- Holds the free end of a cleaning roller, and comes off by hand so that the roller can be changed.
- Datum: the roller's axis, on the outer face of a 3 mm steel plate.
- The plate has a 56 mm wide notch, round about the axis and open downward. Two 3 mm pins or M3 thumb screws stand 12 to each side of the axis and 33 above it. Where there are pins, a knob holds the door on: its 36 mm collar, centred 32.5 toward the next roller and 27.5 above the axis, presses on this door and the next. There the two notches are also joined, up to 12 above the axes.
- Bearing: sealed 608 (8 × 22 × 7), from 6 mm inside the datum face to 1 outside. It stays with this part.
- Roller: its sleeve, 36 bore, begins 4 inside the datum face; its core begins 10 inside.
- The next roller's axis is 65 away, with the same kind of part on it. The floor is 30 below the axis.
- Load: 14 N upward and 8 N of drag, 16 N together; up to 1,500 rpm. When the roller is lifted off the floor, its end hangs on this part with about 3 N.
- Always wet. Three on each robot, 6,000 a year.

The bearing must stay true in a part that is always wet. Glass-filled PBT takes up little water, where nylon would swell. It is moulded round the bearing, with a lip over each face of the outer ring, so there is no press fit to work loose.

A ring on the back, 55.6 across and 2.8 deep, centres the door in the 56 mm notch with 0.2 mm about it. It takes the 16 N upward and sideways. The holes have the same 0.2 about the pins or screws, so these may take a share; even the whole load would put only 18 N on one of them, or 2 MPa on the plastic. The notch is open downward, so they alone bear the 3 N of a lifted roller. Screws also hold the door on; on pins, the knob does. The 3 mm flange is 59 across: it covers the notch's edge by 1.5 and leaves 6 to the next door.

One broad ear reaches up to both pins or screws, with two 3.4 mm holes that suit either. The bearing's boss is 27 across, so it fits inside the 36 mm sleeve and stops 2.8 short of the core. The lower edge is cut off 20 below the axis, 10 clear of the floor.

The part in build123d (millimetres):

```python
"""Roller door."""

from math import acos, atan2, copysign, cos, degrees, hypot, radians, sin, tan
from build123d import *

M3 = 3.4
PLATE = 3
CARRIER_D = 27
NOTCH_D = 56
DOOR_SCREWS = [(-12, 33), (12, 33)]
ADD = Mode.ADD
CUT = Mode.SUBTRACT
Z = Vector(0, 0, 1)


def level(z):
    """Sketch plane with x, y; extrudes up."""
    return Plane.XY.offset(z)


def polar(radius, angle, centre=(0, 0)):
    return centre[0] + radius * cos(radians(angle)), centre[1] + radius * sin(radians(angle))


def figure(points, r=0):
    """Sketch of a polygon; a third number in a point is that corner's own radius."""
    with BuildSketch(mode=Mode.PRIVATE) as s:
        area = sum(a[0] * b[1] - a[1] * b[0] for a, b in zip(points, [*points[1:], points[0]]))
        Polygon(*[p[:2] for p in (points if area > 0 else points[::-1])], align=None)
        for p in points:
            if radius := p[2] if len(p) > 2 else r:
                fillet(s.vertices().sort_by_distance((p[0], p[1], 0))[0], radius)
    return s.sketch.face()


def oblong(u, v, r=0, grow=0):
    """Sketch of a rectangle between two ranges."""
    (u0, u1), (v0, v1) = sorted(u), sorted(v)
    return figure([(u0 - grow, v0 - grow), (u1 + grow, v0 - grow), (u1 + grow, v1 + grow), (u0 - grow, v1 + grow)], r and r + grow)


def hull(circles, grow=0):
    """Sketch of a band round circles (u, v, radius), given anticlockwise."""
    runs = []
    for (u0, v0, r0), (u1, v1, r1) in zip(circles, [*circles[1:], circles[0]]):
        out = degrees(atan2(v1 - v0, u1 - u0) - acos((r0 - r1) / hypot(u1 - u0, v1 - v0)))
        runs.append((polar(r0 + grow, out, (u0, v0)), polar(r1 + grow, out, (u1, v1)), out))
    edges = []
    for before, after, (u, v, r) in zip([runs[-1], *runs], runs, circles):
        edges += [Edge.make_three_point_arc(before[1], polar(r + grow, before[2] + (after[2] - before[2]) % 360 / 2, (u, v)), after[0]), Edge.make_line(*after[:2])]
    return Face(Wire(edges))


def prism(plane, sketch, depth, mode=ADD):
    extrude(plane * sketch, amount=depth, dir=plane.z_dir, mode=mode)


def block(x, y, z, r=0, mode=ADD):
    prism(level(min(z)), oblong(x, y, r), abs(z[1] - z[0]), mode)


def rod(at, way, d, length, mode=ADD, draft=0):
    """A round boss or bore from a point; with draft it widens along its way."""
    plane, far = Plane(origin=at, z_dir=way), d / 2 + length * tan(radians(draft))
    add(Solid.make_cone(d / 2, far, length, plane) if draft else Solid.make_cylinder(d / 2, length, plane), mode=mode)


def holes(plane, points, d, depth):
    """A pattern of holes from a plane; a negative depth goes behind it."""
    way = plane.z_dir * copysign(1, depth)
    add([Solid.make_cylinder(d / 2, abs(depth), Plane(origin=plane.from_local_coords(tuple(p)), z_dir=way)) for p in points], mode=CUT)


def turned(profile, at=(0, 0, 0), way=Z, mode=ADD):
    """Revolves a profile of (radius, height) about an axis."""
    seat = Plane(origin=at, z_dir=way)
    revolve(seat.location * (Plane.XZ * figure(profile)), Axis(at, way), mode=mode)


BEARING_Z = (-6, 1)


def bearing_boss():
    """Moulded round a sealed bearing, with a lip over each face of its outer ring."""
    (low, high), r = BEARING_Z, CARRIER_D / 2
    turned([(0, low - 1.2), (r - 0.15, low - 1.2), (r, 0), (0, 0)])
    turned([(0, low - 2), (9.9, low - 2), (9.8, low), (11, low), (11, high), (9.8, high), (9.9, PLATE + 1), (0, PLATE + 1)], mode=CUT)


with BuildPart() as p:  # with it off, the roller comes out endways on this side
    rod((0, 0, 0), Z, NOTCH_D + 3, PLATE)
    prism(level(0), hull([(*DOOR_SCREWS[1], 5), (*DOOR_SCREWS[0], 5), (0, 0, 20)]), PLATE)
    turned([(NOTCH_D / 2 - 2.2, 0), (NOTCH_D / 2 - 2, -2.8), (NOTCH_D / 2 - 0.7, -2.8), (NOTCH_D / 2 - 0.2, -2), (NOTCH_D / 2 - 0.2, 0)])
    block((-40, 40), (-40, -20), (-5, 5), mode=CUT)
    bearing_boss()
    holes(level(0), DOOR_SCREWS, M3, PLATE)

result = p.part
```
